If someone tugs the power lead of a window cleaning robot, the solder joints and plugs must feel nothing. This piece grips the lead just inside the shell. Datum: the lead's axis, midway between the screws; y along the lead, z up into the shell.
- Lead: round, 4 mm, rubber-like jacket, which ends at y = −7.
- Two posts of the shell at x = ±7 end at z = −2 and take 2.9 × 9.5 screws from below.
- Above the lead the shell has a cross rib, 1.3 mm wide at its edge, which lies at z = 1.7.
- A rope passes beyond y = 6 and must stay free.
- Pull on the lead: 60 N, without slipping or cutting the jacket.
- Dry to damp air, up to the warmth of electronics.
- One per robot, 60,000 a year.

Sixty newtons on a smooth round jacket is hard to hold by squeezing alone, so the clamp also bends the lead. The shell's rib presses from above at the middle. I put two ridges, 0.6 mm high, at y = ±3.5 on the clamp, one on each side of that rib. With the screws tight, the lead has 0.9 mm less height than it needs and takes a slight wave. The ridges are 1.4 mm wide with sloping sides, so they don't cut the jacket.

Alone, this wave holds only about half of the 60 N. Taken as a solid rod of 20 MPa on ridges 7 mm apart, the lead presses on the rib with 48 × 20 × 12.6 × 0.9 / 7³ = 32 N and as much on the two ridges together, which at a friction of 0.5 grips with 32 N. So a 2.5 mm cable tie goes round the lead once the screws are tight, against the bar's inner edge at y = −5.5 with its head down. Drawn to 40 N with a tie gun, the tie grips the jacket with 2π × 40 × 0.3 = 75 N, and its head bears on the bar. With the wave's 32 N that makes 107 N, so 64 N are left if jacket and tie slacken by four tenths. It costs one more part and one more step per robot.

The tie's head takes about 5 mm of the lead, and a jacket that ends at y = −7 leaves it 1.5 mm. I ask the lead's designer to let the jacket run on by 5 mm, to y = −12.

The body is a flat bar with round ends, 25 × 11 × 2.5 mm, which ends at y = 5.5, clear of the rope. It sits flat on both posts, so the posts set the squeeze and not the fitter's hand.

Both screws pull all the time, and a soft plastic would creep and let go. PA6-GF30 stays stiffer. It is moulded in a plain two-part tool, with 3.2 mm screw holes.

The model, in CadQuery:

```python
"""Cord clamp, in the robot's coordinates: the brief's datum lies at x = 86, y = 90.5, z = 42."""

import cadquery as cq

DRAFT = 1
BIG_HOLE = 3.2
GROMMET_Z = 42
LEAD_X = 86
LEAD_D = 4
CLAMP_Y, CLAMP_Z, CLAMP_T = 90.5, GROMMET_Z - LEAD_D / 2, 2.5
CLAMP_POSTS = [(LEAD_X + x, CLAMP_Y) for x in (-7, 7)]

(x0, y), (x1, _) = CLAMP_POSTS
top = cq.Workplane("XY", origin=(0, 0, CLAMP_Z))

# the head of the lead's cable tie bears on the straight edge toward -y
plate = top.center(LEAD_X, y).slot2D(x1 - x0 + 11, 11).extrude(-CLAMP_T, taper=DRAFT)
ribs = top.pushPoints([(LEAD_X, y - 3.5), (LEAD_X, y + 3.5)]).rect(5, 1.4).extrude(0.6, taper=20)
holes = top.pushPoints(CLAMP_POSTS).circle(BIG_HOLE / 2).extrude(-CLAMP_T)

result = plate.union(ribs).cut(holes)
```
